Four of these carry a 90 kg robot on its stand, two to a side, each hanging on a horizontal 30 mm steel bar along which the robot must slide off freely with about 2 mm of play all round. Measured from the bar's axis, the robot's flat side plate is 92 mm inboard and 12 mm thick, with two M6 clearance holes at 15 and 73 mm below, and body covers begin 35 mm above. Uneven hanging may put half the weight, 0.44 kN, on one bracket; the yearly need is 12.

A flat profile does the whole job, so the bracket is cut by laser from 12 mm 6061 plate. Only the two M6 threads in its foot are drilled and tapped afterwards, 14 mm deep into the plate's edge.

The eye is 34 mm, which gives the 2 mm of play, with 5.5 mm of metal round it. Its centre sits 1.95 mm below the bar's, because the robot hangs from the top of the eye.

The bar pushes up at 92 mm from the side plate: 0.44 kN × 92 mm = 40 N m. That presses the foot's upper end against the plate and pulls on the lower screw, 70 mm below that end, with about 0.6 kN. The foot is 82 mm high to give this lever. A window lightens the web between foot and eye.

The model, in FreeCAD:

```python
"""Rest bracket. Its eye hangs on a fork bar of the stand, with play for rolling off. x runs outward from the robot's middle and y up from the floor, so that the bar's axis is at (200, 1115)."""

import math
import FreeCAD as App
import Part
from FreeCAD import Vector

PITCH = {2.5: 0.45, 3: 0.5, 4: 0.7, 5: 0.8, 6: 1, 8: 1.25, 10: 1.5, 12: 1.75}
FRAME_Y = 96
FRAME_T = 12
FORK_Y = 200
FORK_Z = 1115
FORK_D = 30
FORK_PLAY = 2
REST_T = 12
REST_SCREWS = (1042, 1100)
X = Vector(1, 0, 0)


def window(corners, rib, radius):
    """The opening that ribs along the sides of a convex field leave."""
    spots = [Vector(*c) for c in corners]
    inner = []
    for k, p in enumerate(spots):
        back, on = (spots[k - 1] - p).normalize(), (spots[(k + 1) % len(spots)] - p).normalize()
        inner.append(p + (back + on) * (rib / 2 / abs(back.cross(on).z)))
    opening = Part.Face(Part.makePolygon(inner + inner[:1])).extrude(Vector(0, 0, REST_T))
    return opening.makeFillet(radius, [e for e in opening.Edges if e.BoundBox.ZLength > REST_T / 2])


def corner_arc(centre, side, eye, radius):
    """Start, middle and end of a fillet from a straight side, which lies along side from its centre, to the eye."""
    on = (eye - centre).normalize()
    return centre + side * radius, centre + (side + on).normalize() * radius, centre + on * radius


def holes(points, way, d, depth):
    """Round holes from the points along way."""
    return [Part.makeCylinder(d / 2, depth, p, way) for p in points]


def tapped(points, way, m, depth):
    """Blind threads: drilled three pitches deeper than they are tapped."""
    return holes(points, way, m, depth) + holes(points, way, m - PITCH[m], depth + 3 * PITCH[m])


foot, low, top = FRAME_Y + FRAME_T, REST_SCREWS[0] - 12, REST_SCREWS[1] + 12
eye = Vector(FORK_Y, FORK_Z - FORK_PLAY + 0.05, 0)
eye_r = FORK_D / 2 + FORK_PLAY + 5.5
fillet_r = 6

# fillet between the sloping side and the eye
toe = Vector(foot + 14, low, 0)
slope = (Vector(FORK_Y + 6, FORK_Z - 21, 0) - toe).normalize()
out = Vector(slope.y, -slope.x, 0)
off = fillet_r - (eye - toe).dot(out)
centre = eye + out * off - slope * math.sqrt((eye_r + fillet_r) ** 2 - off ** 2)
a1, a2, a3 = corner_arc(centre, out * -1, eye, fillet_r)

# fillet between the top side and the eye
off = top + fillet_r - eye.y
centre = Vector(eye.x - math.sqrt((eye_r + fillet_r) ** 2 - off ** 2), top + fillet_r, 0)
b1, b2, b3 = corner_arc(centre, Vector(0, -1, 0), eye, fillet_r)

start, end = Vector(foot, low, 0), Vector(foot, top, 0)
face = Part.Face(Part.Wire([
    Part.LineSegment(start, toe).toShape(),
    Part.LineSegment(toe, a1).toShape(),
    Part.Arc(a1, a2, a3).toShape(),
    Part.Arc(a3, eye + X * eye_r, b3).toShape(),
    Part.Arc(b3, b2, b1).toShape(),
    Part.LineSegment(b1, end).toShape(),
    Part.LineSegment(end, start).toShape(),
]))
bracket = face.extrude(Vector(0, 0, REST_T))
bracket = bracket.cut(window([(foot + 16, low + 8), (FORK_Y - 16, top - 16), (foot + 16, top - 5)], 8, 5))
bracket = bracket.cut(Part.makeCylinder(FORK_D / 2 + FORK_PLAY, REST_T, eye))
for hole in tapped([Vector(foot, z, REST_T / 2) for z in REST_SCREWS], X, 6, 14):
    bracket = bracket.cut(hole)

result = bracket.removeSplitter()
Part.show(result)
```
